A robot's gripper hangs below the axis of its tool flange; this part carries it. Take the flange's axis as x, forward, and y upward, with x = 0 at 115 mm from the tool face.

The adapter on the flange ends at x = -65 in the floor of a level-bottomed slot: 18 mm wide, 10 mm deep, upright, in a round nose 84 mm across. The floor has two 11 mm holes at y = ±16 and an 8 mm dowel hole at y = 0.

The gripper's top face belongs at y = -215. It takes two M8 screws 56 mm apart and two 6 mm dowels 30 mm apart, all in one line along x. Its fingertips reach y = -412. A valve block, 0.35 kg, with two M5 screws 82 mm apart, should sit close above the gripper.

If the fingertips jam, the last joint can push with 610 N m about x. Weight counts against payload. 1,500 a year.

All the interfaces lie in one plane, so a single plate does it: 20 mm 6061-T6, laser-cut, with only tongue and gripper seat milled. Twenty leaves 6 beside the M8 threads in its edge.

An octagonal head, 130 across, narrows towards the adapter, so that its tongue fits inside the 84 nose. The tongue is 17.96 thick and 11 long: it seats on the slot's floor and keeps the shoulders 1 clear. At its root 610 N m gives about 90 MPa of shear.

The leg is 90 wide, with two 40 holes to save weight. A jam bends it across its thickness. Beside the upper hole, 322 above the fingertips, that is 610 / 0.412 × 0.322 = 477 N m on (90 - 40) × 20² / 6 = 3,333 mm³, or 143 MPa against a yield of about 276.

The valve block screws to the leg's rear edge at y = -150, so its tubes stay short.

CAD program (FreeCAD, mm):

```python
"""Gripper frame. x and y are the brief's; the plate lies from z = 0 to 20, so the flange's axis runs at z = 10."""

import math
import FreeCAD as App
import Part
from FreeCAD import Vector

SLIP = 0.04
DRILL_POINT = 140
PITCH = {4: 0.7, 5: 0.8, 6: 1, 8: 1.25, 10: 1.5, 12: 1.75, 16: 2, 20: 2.5}
ADAPTER_SLOT = 18
TONGUE_L = 11
FRAME_HEAD, FRAME_T, FRAME_LEG, FRAME_DROP = 130, 20, 90, 215
GRIPPER_SCREW = 28
GRIPPER_DOWEL = 15
VALVE_Y = -150
VALVE_SCREW = 41
INTO_X, INTO_Y = Vector(1, 0, 0), Vector(0, 1, 0)


def polar(r, angle):
    return r * math.cos(math.radians(angle)), r * math.sin(math.radians(angle))


def circle_of(r, count, start):
    return [polar(r, start + 360 * k / count) for k in range(count)]


def drilled(at, into, d, depth):
    """A drilled hole with the drill's point below its depth."""
    r = d / 2
    point = Part.makeCone(r, 0, r / math.tan(math.radians(DRILL_POINT / 2)), at + into * depth, into)
    return Part.makeCylinder(r, depth, at, into).fuse(point)


def tapped(places, into, size, deep):
    """Tapped holes; deep is the thread's length."""
    pitch = PITCH[size]
    d = round(size - pitch + 0.01, 1)
    return [
        drilled(at, into, d, deep + 2.5 * pitch).fuse(Part.makeCylinder(size / 2, deep, at, into))
        for at in places
    ]


def dowel_holes(places, into, d, depth):
    """Reamed holes: a dowel is pressed into each."""
    return [drilled(at, into, d, depth) for at in places]


def rounded(outline, height):
    """A plate from corners (x, y, fillet)."""
    points = [Vector(x, y, 0) for x, y, radius in outline]
    plate = Part.Face(Part.makePolygon(points + points[:1])).extrude(Vector(0, 0, height))
    for size in sorted({radius for x, y, radius in outline}):
        corners = [Vector(x, y, height / 2) for x, y, radius in outline if radius == size]
        edges = [e for e in plate.Edges if any(e.CenterOfMass.distanceToPoint(c) < 0.01 for c in corners)]
        plate = plate.makeFillet(size, edges)
    return plate


def frame_plate():
    head, leg = circle_of(FRAME_HEAD / 2 / math.cos(math.pi / 8), 8, -22.5)[:6], FRAME_LEG / 2
    neck = head[0][1] - FRAME_HEAD / 2 + leg
    plate = rounded(
        [*((*at, 5) for at in head), (-leg, neck, 10), (-leg, -FRAME_DROP, 3), (leg, -FRAME_DROP, 3), (leg, neck, 10)],
        FRAME_T,
    )
    for y in (-90, -150):
        plate = plate.cut(Part.makeCylinder(20, FRAME_T + 2, Vector(0, y, -1)))
    return plate


MID = FRAME_T / 2
ADAPTER_SCREWS = [Vector(-FRAME_HEAD / 2, y, MID) for y in (-16, 16)]
GRIPPER_SCREWS = [Vector(x, -FRAME_DROP, MID) for x in (-GRIPPER_SCREW, GRIPPER_SCREW)]
GRIPPER_DOWELS = [Vector(x, -FRAME_DROP, MID) for x in (-GRIPPER_DOWEL, GRIPPER_DOWEL)]
VALVE_SCREWS = [Vector(-FRAME_LEG / 2, VALVE_Y + y, MID) for y in (-VALVE_SCREW, VALVE_SCREW)]
FRAME = {
    "adapter": tapped(ADAPTER_SCREWS, INTO_X, 10, 20),
    "gripper": tapped(GRIPPER_SCREWS, INTO_Y, 8, 18),
    "valve": tapped(VALVE_SCREWS, INTO_X, 5, 12),
    "adapter dowel": dowel_holes([Vector(-FRAME_HEAD / 2, 0, MID)], INTO_X, 8, 13),
    "gripper dowels": dowel_holes(GRIPPER_DOWELS, INTO_Y, 6, 10),
}

part = frame_plate()

tongue = (ADAPTER_SLOT - SLIP) / 2
step = MID + 1 - tongue
for z in (-1, MID + tongue):
    part = part.cut(Part.makeBox(TONGUE_L, FRAME_HEAD, step, Vector(-FRAME_HEAD / 2, -FRAME_HEAD / 2, z)))

for holes in FRAME.values():
    for hole in holes:
        part = part.cut(hole)

result = part.removeSplitter()
Part.show(result)
```
